The body of a servomotor holds the wound stator and sheds its heat. Positions run rearward from the body's front face, on the motor's axis.
- Stator: steel pack 100.16 to 100.26 mm across, from 28.5 to 158.5 mm. It must hold 31 N m with the body at 120 °C.
- End caps, both with O-rings: spigots 97.95 mm at the front and 99.95 mm at the rear, 7 mm deep. The rear face is at 187 mm.
- Four M5 bolts run end to end, 43.8 mm to each side of the axis and 43.8 mm above and below.
- Connector foot on top, 58 mm above the axis, 59 mm square, centred at 156 mm: flat gasket, bare contact, four M5 screws on a 43 mm square.
- Under it, three 2.4 mm leads come up between 155 and 180 mm. An M4 earth lug sits at 148 mm, 14 mm to one side.
- 160 W of heat, no fan.
- Painted black outside.
- Within 65 mm of the axis sideways and below.
- 4,000 a year.

One section serves the whole length, so I extrude it in 6063-T6, which also conducts heat well. Flutes on the outside add a little surface, and the corners carry hollow channels, each with a 6 mm round at its outer side for a long bolt.

The stator is shrunk in. A seat of 100 H6 leaves at least 0.138 mm of interference. Aluminium outgrows steel by 0.00115 mm per kelvin here, so 0.02 mm remains at 120 °C. At 180 °C the bore has grown 0.38 mm and drops over the pack. The wall between seat and corner channels is 5.5 mm, because it carries the shrink tension.

The seat is bored from the rear. The front register is 98 mm, which leaves a 1 mm shoulder as the pack's stop. Both mouths are chamfered for the O-rings.

The top strip is milled flat for the gasket. A 26 x 20 mm window with round corners passes the leads. The M5 holes are 9.3 mm deep and stop 2.3 mm short of the bore. A spot face 0.3 mm deep gives the earth lug bare metal. It and the strip under the foot are masked from the paint.

CAD program (CadQuery, mm):

```python
"""Housing, drawn along the motor's axis: z runs rearward, y up. The body's front face lies at z = 51, so the brief's positions are z - 51."""

import math
import cadquery as cq

HOUSING_FRONT, HOUSING_REAR = 51, 238
FLAT, CORNER, BULGE_R = 52, 43, 58.5  # half the square, where its bevels start, the round sides
STRIP, STRIP_TOP, STRIP_FOOT = 58, 30.5, 32.5  # raised strips above and below: height, half widths
FLUTES, FLUTE_PITCH, FLUTE_R, FLUTE_DEPTH = 8, 6.6, 4, 1.3  # broad flutes; pitch in degrees
FINE_R, FINE_DEPTH, FINE_PITCH = 1.5, 0.8, 3.3
SIDE_FINES, SIDE_FINE_FIRST, TOP_FINES, TOP_FINE_FIRST = 5, 27.8, 3, 34.5
FRONT_REGISTER = 98
VOID_WALL, SEAT_WALL = 3.2, 5.5  # outside the corner channels, and between them and the stator, where the shrink fit pulls
TIE_AT = 43.8
TIE_CHANNEL = 6
LEAD_WINDOW, LEAD_WINDOW_R, LEAD_WINDOW_Z = (26, 20), 6.5, 218  # under the connector
EARTH_AT = (14, 199)
EARTH_D = 4
EARTH_DEPTH = 7.4
EARTH_SEAT_W, EARTH_SEAT_L, EARTH_SEAT = 10, 9, STRIP - 0.3  # spot face for the lug, masked and left bare
STATOR_D = 100
STACK_FRONT = 79.5
ELBOW_Z = 207
FOOT_PITCH = 43
FOOT_SCREW_D = 5
FOOT_DEPTH = 9.3


def polar(r, degrees):
    return r * math.cos(math.radians(degrees)), r * math.sin(math.radians(degrees))


def corners(x, y):
    return [(x, y), (-x, y), (-x, -y), (x, -y)]


def along(sketch):
    """A sketch of the section, extruded over the housing's length."""
    return (
        cq.Workplane("XY", origin=(0, 0, HOUSING_FRONT))
        .placeSketch(sketch)
        .extrude(HOUSING_REAR - HOUSING_FRONT)
    )


def on_top(x, height, z):
    """An upright workplane over the axis, for pieces drawn along the shaft."""
    return cq.Workplane(cq.Plane(origin=(x, height, z), xDir=(1, 0, 0), normal=(0, 1, 0)))


TIES = corners(TIE_AT, TIE_AT)
FOOT_HOLES = corners(FOOT_PITCH / 2, FOOT_PITCH / 2)


def frame():
    """The body inside the outline that housing and end caps share."""
    quarter = [(FLAT, CORNER), (CORNER, FLAT), (STRIP_FOOT, FLAT), (STRIP_TOP, STRIP)]
    meet = math.sqrt(BULGE_R**2 - FLAT**2)
    top = [*quarter, *[(-x, y) for x, y in quarter[::-1]], (-FLAT, meet)]
    outline = cq.Workplane("XY", origin=(0, 0, HOUSING_FRONT)).moveTo(FLAT, -meet)
    for side in (1, -1):
        outline = outline.threePointArc((side * BULGE_R, 0), (side * FLAT, side * meet))
        for x, y in top:
            outline = outline.lineTo(side * x, side * y)
    return outline.close().extrude(HOUSING_REAR - HOUSING_FRONT).edges("|Z").fillet(0.8)


# Corner channels, widened for the tie rods
channels = (
    cq.Sketch()
    .rect(2 * (FLAT - VOID_WALL - FINE_DEPTH), 2 * (FLAT - VOID_WALL - FINE_DEPTH))
    .vertices()
    .chamfer(FLAT - CORNER - 1)
    .reset()
    .circle(STATOR_D / 2 + SEAT_WALL, mode="s")
    .vertices()
    .fillet(1.5)
    .reset()
    .push(TIES)
    .circle(TIE_CHANNEL / 2)
    .reset()
)

# Flutes on the round sides, fine ones on the flats
over = FLAT + FINE_R - FINE_DEPTH
flutes = (
    cq.Sketch()
    .push([
        polar(BULGE_R + FLUTE_R - FLUTE_DEPTH, side + FLUTE_PITCH * (k - (FLUTES - 1) / 2))
        for side in (0, 180)
        for k in range(FLUTES)
    ])
    .circle(FLUTE_R)
    .reset()
    .push(
        [p for k in range(SIDE_FINES) for p in corners(over, SIDE_FINE_FIRST + k * FINE_PITCH)]
        + [p for k in range(TOP_FINES) for p in corners(TOP_FINE_FIRST + k * FINE_PITCH, over)]
    )
    .circle(FINE_R)
    .reset()
)

HOUSING_BORE = [(STATOR_D / 2 + 0.7, HOUSING_REAR), (STATOR_D / 2, HOUSING_REAR - 1.5), (STATOR_D / 2, STACK_FRONT), (FRONT_REGISTER / 2, STACK_FRONT),
                (FRONT_REGISTER / 2, HOUSING_FRONT + 1.5), (FRONT_REGISTER / 2 + 0.7, HOUSING_FRONT)]

bore = (
    cq.Workplane("XZ")
    .polyline([(0, HOUSING_REAR), *HOUSING_BORE, (0, HOUSING_FRONT)])
    .close()
    .revolve(360, (0, 0, 0), (0, 1, 0))
)

lead_window = (
    on_top(0, STRIP, LEAD_WINDOW_Z)
    .rect(*LEAD_WINDOW)
    .extrude(-STRIP / 2)
    .edges("|Y")
    .fillet(LEAD_WINDOW_R)
)
foot_screws = (
    on_top(0, STRIP, ELBOW_Z)
    .pushPoints(FOOT_HOLES)
    .circle(FOOT_SCREW_D / 2)
    .extrude(-FOOT_DEPTH)
)
earth_seat = (
    on_top(EARTH_AT[0] - EARTH_SEAT_L / 2, EARTH_SEAT, EARTH_AT[1])
    .slot2D(EARTH_SEAT_L + EARTH_SEAT_W, EARTH_SEAT_W)
    .extrude(1)
)
earth_screw = on_top(EARTH_AT[0], EARTH_SEAT, EARTH_AT[1]).circle(EARTH_D / 2).extrude(-EARTH_DEPTH)

housing = (
    frame()
    .cut(along(flutes))
    .cut(along(channels))
    .cut(bore)
    .cut(lead_window)
    .cut(foot_screws)
    .cut(earth_seat)
    .cut(earth_screw)
)

result = housing
```
